Four posts join the two plates of a vacuum gripper on a robot.

- Upper plate: 12 mm thick, with 10.2 mm holes at (±38, ±48) mm from the turning axis. Nuts can be reached from above.
- Lower plate: 15 mm thick, with 9 mm holes at the same places, countersunk below for M8 screws.
- Between the plates: a sensor standing 30 mm high on the lower one, and above it a hose coil of 60 mm outside diameter. The coil needs at least 2 mm above it and 10 mm below.
- Load per post: 490 N sideways when the tool drive gives its peak of 120 N m, and about 95 N of pull.
- Every gram counts against payload.
- 800 a year.

Sensor, coil and gaps need at least 30 + 10 + 60 + 2 = 102 mm. I make the post 107 mm long between the plates, which gives the coil some room to swing.

Both ends are held, so 490 N bends the post with 490 · 53.5 = 26 N m. A 16 mm bar then sees about 70 MPa at its tapped end, well within 6061-T6, at a third of the weight of steel.

The top end is an M10 stud, 22 mm long: 12 for the plate and 10 for the nut. Its shoulder must stay closed under that bending. This takes about 9 kN from the nut, or 160 MPa in the thread, so the nut has to be tightened properly.

The lower end has an M8 thread 18 mm deep for a countersunk screw, which leaves the underside flat. The post is turned from 16 mm bright bar, whose outside needs no cut.

The model, in CadQuery:

```python
"""Gripper post."""

import cadquery as cq

PITCH = {8: 1.25}
CORE = {8: 6.8}
TOP_T = 12
POST_D = 16
POST_L = 107
POST_TAP = 18
STUD_L = 10


def tap(size, depth):
    """A blind thread, with its core hole three pitches deeper."""
    core = CORE[size]
    end = depth + 3 * PITCH[size]
    return (
        cq.Workplane("XZ")
        .polyline([(0, 0), (size / 2, 0), (size / 2, depth), (core / 2, depth), (core / 2, end), (0, end + 0.3 * core)])
        .close()
        .revolve(360, (0, 0), (0, 1))
    )


post = (
    cq.Workplane("XY")
    .circle(POST_D / 2)
    .extrude(-POST_L)
    .union(cq.Workplane("XY").circle(5).extrude(TOP_T + STUD_L))
    .faces(">Z")
    .edges()
    .chamfer(1)
    .cut(tap(8, POST_TAP).translate((0, 0, -POST_L)))
)

result = post
```
